Coil springs press a cart's drive units to the floor. This part keeps the lower end of one spring in place on a flat steel tray.

- Spring: 30 mm outside, 3 mm wire, ends closed and ground. It stands on the tray itself and works between 60 and 84 mm long.
- An M6 fastener on the spring's axis passes through the tray into a thread below. In half the places it is a screw, in the others a threaded rod with a nut; either one clamps this part, and its head or nut needs a flat seat.
- From above, 30 mm of the spring's inside are free for this part and the fastener's head.
- The spring must drop on without tools.
- Small side forces only, with vibration.
- Four to a cart, so 240 a year.

Inside the spring there are 30 - 2 x 3 = 24 mm. A plain round bush of 22 mm leaves 1 mm all round, enough for the coils to move without rubbing hard, yet the spring cannot walk off. The spring's force goes straight into the tray, so the bush only has to locate.

It is 12 mm high, four wire diameters, and so reaches well past the closed end coil even when the spring is at its longest. With a 6 mm screw head on top it takes 18 of the 30 mm available.

The 6.6 mm bore clears a screw or a rod alike, so one part serves both places, and the flat end seats either head or nut. Outer edges are chamfered 1 mm at both ends: the spring finds its way on, and the bush can go in either way up. Free-cutting bar, turned and zinc plated, is the quickest way to make it.

The part in OpenSCAD (millimetres):

```openscad
// Spring spigot.

$fn = 96;

CLEAR_M6 = 6.6;  // ISO 273 clearance hole
SPIGOT_D = 22;
SPIGOT_H = 12;
SPIGOT_EDGE = 1;

eps = 0.01;

module chamfered_disc(d, h, edge) {
    r = d / 2;
    rotate_extrude()
        polygon([
            [0, 0],
            [r - edge, 0],
            [r, edge],
            [r, h - edge],
            [r - edge, h],
            [0, h]
        ]);
}

difference() {
    chamfered_disc(SPIGOT_D, SPIGOT_H, SPIGOT_EDGE);
    translate([0, 0, -eps])
        cylinder(d = CLEAR_M6, h = SPIGOT_H + 2 * eps);
}
```
